- Covers the air channels of a bottle gripper and carries its valve, pressure switch and hose clamp.
- Datum: the gripper's centre; x along its length.
- Below: a manifold of 530 x 250 mm with M6 threads at (±245, ±108), (±85, ±108), (±125, ±40) and (±245, 0). Air at 3 bar in its channels pushes up with about 5 kN.
- Between deck and manifold: a 2 mm rubber gasket over the channels, in a bed 1.6 mm deep in the manifold. Its strips are 26 mm wide and run along y = 0 and ±80, out to x = ±213, and across them at x = 160.
- Above: a round adapter, 172 mm across. Its M10 screws pass through 55 mm from the centre, at 60°, 120°, 240° and 300°; two 8 mm dowels pass through 76 mm out, at 45° and 225°.
- Valve, with a foot of 110 x 70 mm, centred at (160, 0): M5 screws at ±45, ±26 from there, air outlet in its middle.
- Pressure switch: M5, at (200, 80). Hose clamp: M6, at (58, 96) and (58, 116).
- Wet surroundings; weight counts against payload.
- Made for each plant, in small lots.

Small lots rule out tooling, and every feature but two countersinks goes straight through, so the deck is laser-cut plate with a few tapped holes. 6061-T6 keeps it light, and anodising guards it against spills.

The outline follows the manifold. At 8 mm the plate holds M5 threads of 1.6 diameters and M6 threads of 1.3, so valve, switch and clamp screw straight in. But the 10 mm heads of M6 cap screws at (125, ±40) would reach in to y = ±35 and touch the valve's foot, with no gap left for tolerances. The manifold's threads fix these two places, so the screws here are countersunk, ISO 10642 M6 x 16. Their heads, 13.44 mm across at most, lie about 0.3 mm below the face in 14 mm countersinks, and the foot's edge passes over them. They go in before the valve. The 5 kN of air is shared by 14 M6 screws, about 360 N each, without counting the four M10.

A 10 mm hole under the valve leads the air down. The dowels have 9 mm clearance holes: they line up manifold and adapter with each other, and the deck between them needs no fit. The M10 screws pass 11 mm holes, so adapter, deck and manifold are clamped metal to metal.

The part in build123d (millimetres):

```python
"""Gripper deck. z runs down: z = 0 is the upper face, under the adapter, and the manifold lies at z = 8."""

import math
from collections import namedtuple
from build123d import *

def facing(way, x=0, y=0, z=0, turn=0):
    """The plane through a point that looks along "+x", "-y" and so on, turned about its normal."""
    normal = Vector(*(int(way[0] + "1") * (axis == way[1]) for axis in "xyz"))
    across = Vector(0, 1, 0) if way[1] == "x" else Vector(1, 0, 0)
    return Plane((x, y, z), across.rotate(Axis((0, 0, 0), normal), turn), normal)


def polar(radius, angle):
    return radius * math.cos(math.radians(angle)), radius * math.sin(math.radians(angle))


def circle_of(diameter, count, start=0):
    return [polar(diameter / 2, start + 360 * k / count) for k in range(count)]


def corners_of(u, v):
    return [(u, v), (-u, v), (-u, -v), (u, -v)]


Seat = namedtuple("Seat", "on d height open fit boss sealed", defaults=(0, False, 0, False))
Flat = namedtuple("Flat", "on length width height r", defaults=(10,))  # oblong cut above the plane
Slot = namedtuple("Slot", "on length width height")  # close slot with round ends, above the plane
Land = namedtuple("Land", "on circles height")  # cut above the plane, within a belt laid round circles
Groove = namedtuple("Groove", "on d width bore")  # groove or recess in a bore, above the plane
Holes = namedtuple("Holes", "on points d depth thread thread_depth sink reamed pointed", defaults=(0, 0, None, False, False))
PITCH = {4: 0.7, 5: 0.8, 6: 1, 8: 1.25, 10: 1.5, 12: 1.75, 16: 2, 20: 2.5}  # ISO 261
CLEARANCE = {4: 4.5, 5: 5.5, 6: 6.6, 8: 9, 10: 11, 12: 13.5, 16: 17.5, 20: 22}  # ISO 273
LEAD_IN = 0.5
LEADS = {False: (LEAD_IN, 45), True: (2.5, 30)}  # length and angle of a seat's lead-in: plain, and for an O-ring


def tapped(on, points, screw, through=0, depth=0):
    """Blind threads are two diameters deep, unless a depth is given."""
    depth = depth or 2 * screw
    return Holes(on, points, round(screw - PITCH[screw], 1), through or depth + 2 * PITCH[screw], screw, through or depth)


HOSE_CLAMP = (12, 13, 20, 29)


def clamp_screws(clamp):
    return [(0, clamp[2] / 2), (0, -clamp[2] / 2)]


ADAPTER_SCREWS = [polar(55, a) for a in (60, 120, 240, 300)]
ADAPTER_DOWELS = circle_of(152, 2, 45)
DECK_L = 530
DECK_W = 250
DECK_T = 8
CUP_PITCH = 80
CUPS = [((i - 2.5) * CUP_PITCH, j * CUP_PITCH) for i in range(6) for j in (-1, 0, 1)]
DECK_SCREWS = corners_of(245, 108) + corners_of(85, 108) + corners_of(125, 40) + [(245, 0), (-245, 0)]
SUNK_SCREWS, SUNK_D = [(125, 40), (125, -40)], 14  # M6 ISO 10642, whose heads lie below the valve's foot
VALVE_X = 2 * CUP_PITCH
VALVE_SCREWS = corners_of(45, 26)
DECK_CLAMP_HOLES = tapped(facing("-z", 58, 106), clamp_screws(HOSE_CLAMP), 6, through=DECK_T)  # both threads come out beside the gasket
VALVE_HOLES = tapped(facing("-z", VALVE_X), VALVE_SCREWS, 5, through=DECK_T)
SWITCH_AT = CUPS[-1]
SWITCH_HOLE = tapped(facing("-z", *SWITCH_AT), [(0, 0)], 5, through=DECK_T)


def outline(points, on=Plane.XY):
    """A closed outline through (u, v) or (u, v, corner radius)."""
    with BuildSketch(on) as sketch:
        Polygon(*[point[:2] for point in points], align=None)
        for u, v, radius in (point for point in points if len(point) == 3):
            fillet(sketch.vertices().sort_by_distance((u, v, 0))[0], radius)
    return sketch.sketch


def belt(circles):
    """Start, middle and end of each arc of a belt laid anticlockwise round circles (u, v, radius); a negative radius is a hollow."""
    normals = []
    for (u0, v0, r0), (u1, v1, r1) in zip(circles, circles[1:] + circles[:1]):
        normals.append(math.degrees(math.atan2(v1 - v0, u1 - u0) - math.acos((r0 - r1) / math.hypot(u1 - u0, v1 - v0))))
    arcs = []
    for (u, v, r), start, end in zip(circles, normals[-1:] + normals[:-1], normals):
        sweep = (end - start) % 360 if r > 0 else -((start - end) % 360)
        arcs.append([Vector(u, v) + Vector(polar(r, start + share * sweep)) for share in (0, 0.5, 1)])
    return arcs


def wrap(circles, on=Plane.XY):
    arcs = belt(circles)
    with BuildSketch(on) as sketch:
        with BuildLine():
            for arc, following in zip(arcs, arcs[1:] + arcs[:1]):
                ThreePointArc(*arc)
                Line(arc[2], following[0])
        make_face()
    return sketch.sketch


def spin(points, on=Plane.XY, mode=Mode.ADD):
    """Revolves an outline of (radius, height) about the plane's normal."""
    revolve(outline(points, Plane(on.origin, on.x_dir, -on.y_dir)), Axis(on.origin, on.z_dir), mode=mode)


def disc(on, d, height, mode=Mode.ADD):
    with Locations(on.offset(height / 2).location):
        Cylinder(d / 2, abs(height), mode=mode)


def places(holes, lift=0):
    """Where the screws of a set of holes stand."""
    return [holes.on.location * Pos(u, v, lift) for u, v in holes.points]


def removed(cut):
    """The metal that a seat, flat, slot, land, groove or set of holes takes away."""
    with BuildPart() as tool:
        if isinstance(cut, Seat):
            length, angle = LEADS[cut.sealed]
            outer, inner, top, lead = cut.d / 2, cut.boss / 2, cut.height, length * cut.fit
            wall = [(outer, top - lead), (outer + lead * math.tan(math.radians(angle)), top)] if lead and not inner else [(outer, top)]
            spigot = [(inner - lead, top), (inner, top - lead)] if lead and inner else [(inner, top)]
            spin([(inner, 0), (outer, 0), *wall, *spigot])
        elif isinstance(cut, Flat):
            with BuildSketch():
                if min(cut.length, cut.width) > 2 * cut.r:
                    RectangleRounded(cut.length, cut.width, cut.r)
                else:
                    SlotOverall(max(cut.length, cut.width), 2 * cut.r, rotation=90 * (cut.width > cut.length))
            extrude(amount=cut.height)
        elif isinstance(cut, Slot):
            with BuildSketch():
                SlotOverall(cut.length, cut.width)
            extrude(amount=cut.height)
        elif isinstance(cut, Land):
            extrude(wrap(cut.circles), cut.height)
        elif isinstance(cut, Groove):
            disc(Plane.XY, cut.d, cut.width)
        else:
            disc(Plane.XY, cut.d, -cut.depth)
            if cut.thread:
                disc(Plane.XY, cut.thread, -cut.thread_depth)
            if cut.pointed:
                spin([(0, -cut.depth - 0.3 * cut.d), (cut.d / 2, -cut.depth), (0, -cut.depth)])
            if cut.sink:
                disc(Plane.XY, *cut.sink)
    return [place * tool.part for place in (places(cut) if isinstance(cut, Holes) else [cut.on.location])]


def machine(*cuts):
    """Cuts the faces and seats, then the holes, into the part that is being built."""
    for cut in cuts:
        if not isinstance(cut, Holes):
            add(removed(cut), mode=Mode.SUBTRACT)
    if holes := [hole for cut in cuts if isinstance(cut, Holes) for hole in removed(cut)]:
        add(holes, mode=Mode.SUBTRACT)


with BuildPart() as part:
    with BuildSketch():
        RectangleRounded(DECK_L, DECK_W, 5)
        for points, d in ((DECK_SCREWS, CLEARANCE[6]), (ADAPTER_SCREWS, CLEARANCE[10]), (ADAPTER_DOWELS, CLEARANCE[8]), ([(VALVE_X, 0)], 10)):
            with Locations(*points):
                Circle(d / 2, mode=Mode.SUBTRACT)
    extrude(amount=DECK_T)
    for u, v in SUNK_SCREWS:  # countersinks of 90 degrees in the upper face
        spin([(0, 0), (SUNK_D / 2, 0), (0, SUNK_D / 2)], facing("+z", u, v), Mode.SUBTRACT)
    machine(VALVE_HOLES, DECK_CLAMP_HOLES, SWITCH_HOLE)

result = part.part
```
